Please design the plate that carries a small desktop hot-air engine. Datum: plate centre, x along the length, y across, in mm.

Standing on top:
- A crankshaft post, with M3 threads 6 deep in its foot at (-51.5, 0) and (-40.5, 0).
- A cylinder post, the same threads at (21.5, 13.5) and (21.5, 24.5).
- A lamp socket, one M3 at (-15, 25).
- A generator strap, two M4 at (-42.5, -24) and (12.5, -24).
- A burner cup, 39 across, centred at (61.5, -16), held by an M3 screw from above.

Parts overhead reach x = -71 and y = 38. Underneath go four adhesive feet, 20 across, at (±64, ±32).

The engine shakes with 2.5 N along x and must not creep on a smooth desk. Everything except the plate weighs 365 g. The storage case takes 185 x 105. Dry indoor use, 5,000 a year; it is on show.

The plate has to reach under everything and add weight low down. At 165 x 95 mm it covers the cup, which ends at x = 81, and the feet, and it fits the case.

I choose 6061 aluminium, 7.5 mm thick: 165 × 95 × 7.5 × 0.0027 = 317 g before drilling. With the other 365 g the feet carry 6.7 N, so they need a friction coefficient of 2.5 / 6.7 = 0.37.

It is milled and drilled from plate. The post, socket and strap screws come from below through 3.4 and 4.5 mm holes. Their countersinks put the heads 0.3 mm under the face, clear of the desk. An M3 x 12 screw then enters a post by 4.8 mm, inside its 6 mm thread. The cup's hole is threaded right through.

Top and bottom edges have 0.4 mm chamfers for the hands. A fine line, 0.4 mm wide, runs round the edge.

CAD program (CadQuery, mm):

```python
"""Base."""

import cadquery as cq

CLEAR = {2: 2.1, 3: 3.4, 4: 4.5}
SUNK_HEAD = 2.24  # ISO 10642: head diameter over thread diameter
EDGE = 0.4
BASE_L, BASE_W, BASE_T, BASE_R = 165, 95, 7.5, 1.5
SEAM_AT, SEAM_W, SEAM_DEPTH = 3, 0.4, 0.3  # the fine line round the edge, below the top
SINK = 0.3  # screw heads lie this far under the base's face
SHAFT_X, COOLER_Y, POWER_Y = -46, -16, 19
POST_SCREW_PITCH = 11
STAND_T = 14
FIN_T = 1
FIN_GAP = 1.5
FIN_PITCH = FIN_T + FIN_GAP
POWER_X = 1
POWER_FINS = 5
POWER_COLLAR = 1
POWER_BAND = POWER_COLLAR + POWER_FINS * FIN_PITCH
STAND_X = POWER_X + POWER_BAND + STAND_T / 2
GEN_X = -15
STRAP_Y = -24
STRAP_HOLES = 55
LAMP_Y = 16
SOCKET_EAR = 9
BURNER_X = 61.5
POST_SCREWS = [(SHAFT_X + s * POST_SCREW_PITCH / 2, 0) for s in (-1, 1)] + [(STAND_X, POWER_Y + s * POST_SCREW_PITCH / 2) for s in (-1, 1)]
BASE_SCREWS = [*POST_SCREWS, (GEN_X, LAMP_Y + SOCKET_EAR)]
STRAP_SCREWS = [(GEN_X + s * STRAP_HOLES / 2, STRAP_Y) for s in (-1, 1)]

base = (
    cq.Workplane("XY")
    .box(BASE_L, BASE_W, BASE_T, centered=(True, True, False))
    .edges("|Z")
    .fillet(BASE_R)
    .faces("|Z")
    .edges()
    .chamfer(EDGE)
)

# the holes are drilled from the underside, where local x is Y and local y is X
base = base.copyWorkplane(cq.Workplane("YX"))
for size, places in ((3, BASE_SCREWS), (4, STRAP_SCREWS)):
    base = base.pushPoints([(y, x) for x, y in places]).cskHole(CLEAR[size], SUNK_HEAD * size + 2 * SINK, 90)
base = base.pushPoints([(COOLER_Y, BURNER_X)]).hole(3)

seam_plane = cq.Workplane("XY", origin=(0, 0, BASE_T - SEAM_AT))
seam_core = (
    seam_plane.box(BASE_L - 2 * SEAM_DEPTH, BASE_W - 2 * SEAM_DEPTH, SEAM_W)
    .edges("|Z")
    .fillet(BASE_R - SEAM_DEPTH)
)
seam = seam_plane.box(BASE_L, BASE_W, SEAM_W).cut(seam_core)

result = base.cut(seam)
```
